The cap closes an air actuator, admits its air and holds its sensor. Datum: the housing's rim; up is positive.

- Housing mouth 25.4 mm; a retaining ring, 22.4 mm inside, holds the cap down at -1.9 mm. The cap must turn by spanner.
- Springs, 23 and 17.6 mm outside, and a 13 mm stop press up at -3.7 mm: 870 N together.
- A 6.9 mm rod enters from below. Its O-ring grooves, 2 mm wide, are centred at -0.2 and 9.8 mm; its air inlet is at 4.2 mm. All rise 0.6 mm.
- Elbow: 10-32 UNF, stud 3.5 mm, gasket 6.8 mm. Its 8.2 mm arm swings over the 28 mm housing.
- Sensor: M8x1, face at 15.5 mm, locked by nuts.
- The spring room must breathe.
- Air 6.2 bar; -10 to 60 C.
- 5,000 a year.

Rod and sensor share an axis, so one stepped hole serves both. Boss, pilot, rod bore and sensor thread are turned in one chucking from 6061-T6; pocket and gallery follow in a second, then the flat is milled and the cap anodised.

A 25.3 mm flange turns in the mouth. Its 3.5 mm skirt forms a 23.6 mm pocket that centres the outer spring. The boss is 20 mm across, with a flat 8 mm from the axis: the elbow's gasket seals there, and an 18 mm spanner fits across it.

The air port is at 4.5 mm, so the elbow's level arm passes 0.4 mm over the housing. Inside, a gallery 8 mm across and 5.2 mm high is taller than the port, which keeps the O-rings off the port's edge. Tapers lead them into both bores.

A 1 mm vent, 9 mm off the axis, comes out beside the flat. The boss ends at 21.5 mm, giving the sensor 6 mm of thread.

The model, in FreeCAD:

```python
"""Cap."""

import FreeCAD as App
import Part
from FreeCAD import Vector

PLAY = 0.1  # on the diameter, off whatever slides
EDGE = 0.3
LEAD, LEAD_L = 0.25, 0.8  # lead-in of a bore that an O-ring enters, a side and long
VENT_D = 1
ROD_BORE = 7
MOUTH_D = 25.4
RING_LIP = 1.3
SPRING_D = 23
BOSS_D, BOSS_H, BOSS_FLAT = 20, 21.5, 8
CAP_D, CAP_T, SKIRT_L = MOUTH_D - PLAY, 1.8, 3.5  # flange, and the skirt under it
POCKET_D, CAP_VENT = SPRING_D + 0.6, 9  # spring pocket, and its vent's distance from the axis
AIR_D = 4.83
AIR_AT = 4.5
GALLERY_D, GALLERY_W = 8, 5.2  # keeps the O-ring off the port's edge
SENSOR_D = 8
SENSOR_THREAD_L = 9.5
RING_T = 0.6
CAP_TOP = -RING_LIP - RING_T
ROOF = CAP_TOP - CAP_T
SKIRT_END = ROOF - SKIRT_L


def disc(d, low, high, x=0):
    return Part.makeCylinder(d / 2, high - low, Vector(x, 0, low))


def rim(piece, d, z):
    """The circular edges of diameter d at height z."""
    return [e for e in piece.Edges if isinstance(e.Curve, Part.Circle) and abs(2 * e.Curve.Radius - d) < 1e-3 and abs(e.Curve.Center.z - z) < 1e-3]


def lead_in(d, z):
    """The taper at the mouth of a bore that runs up from z."""
    return Part.makeCone(d / 2 + LEAD, d / 2, LEAD_L, Vector(0, 0, z))


cap = disc(CAP_D, SKIRT_END, CAP_TOP).fuse(disc(BOSS_D, CAP_TOP, BOSS_H)).removeSplitter()
cap = cap.makeChamfer(EDGE, rim(cap, CAP_D, SKIRT_END) + rim(cap, BOSS_D, BOSS_H))
# the elbow seals on this flat, and an 18 mm spanner turns the cap by it
cap = cap.cut(Part.makeBox(CAP_D, CAP_D, BOSS_H - CAP_TOP, Vector(-BOSS_FLAT - CAP_D, -CAP_D / 2, CAP_TOP)))
cap = cap.removeSplitter()
cap = cap.cut(disc(POCKET_D, SKIRT_END, ROOF))
cap = cap.cut(disc(VENT_D, ROOF, CAP_TOP, -CAP_VENT))
cap = cap.cut(disc(ROD_BORE, ROOF, BOSS_H))
cap = cap.cut(lead_in(ROD_BORE, ROOF))
cap = cap.cut(disc(GALLERY_D, AIR_AT - GALLERY_W / 2, AIR_AT + GALLERY_W / 2))
cap = cap.cut(lead_in(ROD_BORE, AIR_AT + GALLERY_W / 2))
cap = cap.cut(disc(SENSOR_D, BOSS_H - SENSOR_THREAD_L, BOSS_H))
cap = cap.cut(Part.makeCylinder(AIR_D / 2, BOSS_FLAT, Vector(-BOSS_FLAT, 0, AIR_AT), Vector(1, 0, 0)))

result = cap.removeSplitter()
Part.show(result)
```
